Wanted: the gear on a motor shaft that drives the first planetary stage of a gearbox.

Measure from the step where the shaft drops from 4.9 mm to its end seat. The seat is 3.98 mm in diameter and 6.8 mm long, with a flat 1.49 mm from the axis. Three acetal planets of 18 teeth, module 0.5 and 20° pressure angle circle at 9 mm radius and lie between 1.6 and 7.6 mm. The planet carrier's disc begins at 7.8 mm and turns at a quarter of the motor's speed. During assembly the gear passes through an 11 mm bore.

Peak torque is 0.22 N m in both directions and speed is up to 4,300 rpm, in grease. The gear must run true, because this stage sets the noise. The programme takes 30,000 a year.

The 9 mm centre distance and 18-tooth planets fix this gear at 18 teeth. Its tip is 10 mm, which passes the 11 mm bore. At peak each mesh carries 0.22 / (3 × 0.0045) = 16 N, a light load against acetal, so plain sintered steel does. Sintering forms the teeth without cutting.

The face is 7 mm long. It covers 5.4 mm of the planets and stays 0.8 mm clear of the carrier.

A press fit would strain the thin rim between bore and tooth roots, under 1.9 mm. Instead the bore is 4 mm with a flat at 1.5 mm: a slip fit, bonded, with the flat to carry torque. It is sintered small and broached to size, so that the teeth run true to the shaft. The two corners at the flat are relieved with 0.3 mm rounds, and both ends have lead-ins. Teeth are thinned by 0.04 mm for backlash.

The part in CadQuery (millimetres):

```python
"""Pinion."""

import math
import cadquery as cq

PINION_SEAT_D = 4
PINION_FLAT = 1.5
PINION_RELIEF_R = 0.3
MODULE, PRESSURE_ANGLE, THINNING = 0.5, 20, 0.04  # each tooth is thinned by half of the backlash
SUN_TEETH = 18
PINION_FACE = 7
LEAD_IN = 0.3


def polar(r, angle):
    return r * math.cos(math.radians(angle)), r * math.sin(math.radians(angle))


def angles(count, first=0):
    return [first + 360 * k / count for k in range(count)]


def half_section(*corners):
    """Half of a round piece's section, through corners (radius, z)."""
    return cq.Workplane("XZ").polyline(corners).close()


def gear_outline(teeth, tip_d, root_d, thinning):
    """Involute teeth, the first on +x. Below the base circle the root is one round."""
    base = MODULE * teeth / 2 * math.cos(math.radians(PRESSURE_ANGLE))
    foot, tip, root = max(base, root_d / 2), tip_d / 2, root_d / 2
    involute = lambda a: math.tan(a) - a
    half = lambda r: math.degrees((math.pi * MODULE / 2 - thinning) / (MODULE * teeth) + involute(math.radians(PRESSURE_ANGLE)) - involute(math.acos(base / r)))
    radii = [foot + (tip - foot) * (k / 5) ** 1.5 for k in range(6)]
    outline = cq.Workplane("XY").moveTo(*polar(foot, -half(foot)))
    for a in angles(teeth):
        outline = (
            outline
            .spline([polar(r, a - half(r)) for r in radii[1:]], includeCurrent=True)
            .threePointArc(polar(tip, a), polar(tip, a + half(tip)))
            .spline([polar(r, a + half(r)) for r in radii[-2::-1]], includeCurrent=True)
            .threePointArc(polar(root, a + 180 / teeth), polar(foot, a + 360 / teeth - half(foot)))
        )
    return outline.close()


def spur_outline(teeth):
    return gear_outline(teeth, MODULE * (teeth + 2), MODULE * (teeth - 2.5), THINNING)


def pinion_bore():
    """A round with a flat; its two corners are relieved."""
    corner_y = math.sqrt((PINION_SEAT_D / 2) ** 2 - PINION_FLAT ** 2)
    k = 1 - PINION_RELIEF_R / PINION_SEAT_D
    flat = (
        cq.Workplane("XY")
        .box(PINION_SEAT_D, PINION_SEAT_D, PINION_FACE, centered=(False, True, False))
        .translate((PINION_FLAT, 0, 0))
    )
    reliefs = (
        cq.Workplane("XY")
        .pushPoints([(PINION_FLAT * k, -corner_y * k), (PINION_FLAT * k, corner_y * k)])
        .circle(PINION_RELIEF_R)
        .extrude(PINION_FACE)
    )
    return cq.Workplane("XY").circle(PINION_SEAT_D / 2).extrude(PINION_FACE).cut(flat).union(reliefs)


def pinion_mouths():
    outer, inner = PINION_SEAT_D / 2 + LEAD_IN, PINION_FLAT - LEAD_IN
    return half_section((0, 0), (outer, 0), (inner, outer - inner), (inner, PINION_FACE - outer + inner), (outer, PINION_FACE), (0, PINION_FACE))


result = (
    spur_outline(SUN_TEETH)
    .extrude(PINION_FACE)
    .cut(pinion_bore())
    .cut(pinion_mouths().revolve(360, (0, 0, 0), (0, 1, 0)))
)
```
